Design the first gear of a servo's reduction, 100,000 a year. It sits on a motor shaft 1.0 mm across, knurled, that ends 2.2 mm above the motor's front face. All heights are from that face.

It drives a nylon wheel with 34 teeth, module 0.3, 20 degrees, profile shift -0.35, teeth thinned by 0.05 mm. The wheel's axis is 6.3 mm away and its face runs from 1.3 to 2.2 mm. The motor's bearing boss ends at 0.7 mm, and a fixed bridge crosses at 2.4 mm. The motor is fitted with its gear on, through a 4.02 mm hole.

Torque is 1.9 mN m at stall, speed 15,000 rpm. The mesh is greased. The gear must not slip on the shaft.

At module 0.3, centres of 6.3 mm leave 8 teeth beside the wheel's 34. A shift of +0.35 balances the wheel's and reduces the undercut that so few teeth suffer. The tips measure 3.2 mm across and pass the 4.02 mm hole.

Stall puts 1.9 mN m / 1.2 mm = 1.6 N on a tooth, which is little for brass. Free-cutting brass also turns, drills and hobs quickly from rod, and runs well against nylon.

The bore is 0.95 mm, pressed over the 1.0 mm knurl, with a small lead-in. About 0.45 mm of metal remains between bore and tooth root. The gear is 1.2 mm long, from 1.0 to 2.2 mm: longer than the wheel's face for more grip, 0.3 mm above the motor boss and 0.2 mm under the bridge.

The part in build123d (millimetres):

```python
"""Motor pinion. Origin: the middle of its lower end, 1.0 mm above the motor's front face."""

from math import acos, cos, degrees, pi, radians, sin, tan
from build123d import *

LEAD_IN, FINE_LEAD_IN = 0.3, 0.12  # the fine one on pins and thin walls
STAGE_1 = (0.3, 8, 34, 0.35, -0.35, 0.05, 0)
PRESSURE_ANGLE = 20
PINION_H = 1.2
PINION_BORE = 0.95
UP = (Align.CENTER, Align.CENTER, Align.MIN)


def polar(radius, angle):
    return radius * cos(radians(angle)), radius * sin(radians(angle))


def tip_radius(module, teeth, shift):
    return module * (teeth / 2 + 1 + shift)


def involute_teeth(module, teeth, shift, thinning, first):
    """Outline of a spur gear whose first tooth points at that angle."""
    alpha = radians(PRESSURE_ANGLE)
    base, tip, root = module * teeth / 2 * cos(alpha), tip_radius(module, teeth, shift), module * (teeth / 2 - 1.25 + shift)
    at_pitch = (pi / 2 + 2 * shift * tan(alpha) - thinning / module) / teeth

    def half(radius):
        roll = acos(min(base / radius, 1))
        return degrees(at_pitch + tan(alpha) - alpha - tan(roll) + roll)

    heel, step = root + module / 4, 360 / teeth  # the rounded root begins where the mating tips end
    foot = max(base, heel)
    with BuildSketch() as gear:
        with BuildLine():
            for angle in (first + k * step for k in range(teeth)):
                for side in (-1, 1):
                    ThreePointArc(*(polar(r, angle + side * half(r)) for r in (foot, (foot + tip) / 2, tip)))
                    if foot > heel:
                        Line(*(polar(r, angle + side * half(foot)) for r in (heel, foot)))
                ThreePointArc(*(polar(tip, angle + side * half(tip)) for side in (-1, 0, 1)))
                ThreePointArc(polar(heel, angle + half(foot)), polar(root, angle + step / 2), polar(heel, angle + step - half(foot)))
        make_face()
    return gear.sketch


def pinion_outline(stage, toward):
    """A stage's pinion, with a tooth toward its wheel."""
    module, teeth, _, shift, *_, given = stage
    return involute_teeth(module, teeth, shift, -given, toward)


def lead_in(x, y, z, diameter, into, size=LEAD_IN):
    """The 45 degree mouth of a bore that runs up (into = 1) or down (-1) from height z."""
    return Solid.make_cone(diameter / 2 + size, diameter / 2, size, Plane((x, y, z), z_dir=(0, 0, into)))


with BuildPart() as pinion:
    extrude(pinion_outline(STAGE_1, 0), amount=PINION_H)
    Cylinder(PINION_BORE / 2, PINION_H, align=UP, mode=Mode.SUBTRACT)
    add(lead_in(0, 0, 0, PINION_BORE, 1, FINE_LEAD_IN), mode=Mode.SUBTRACT)

result = pinion.part
```
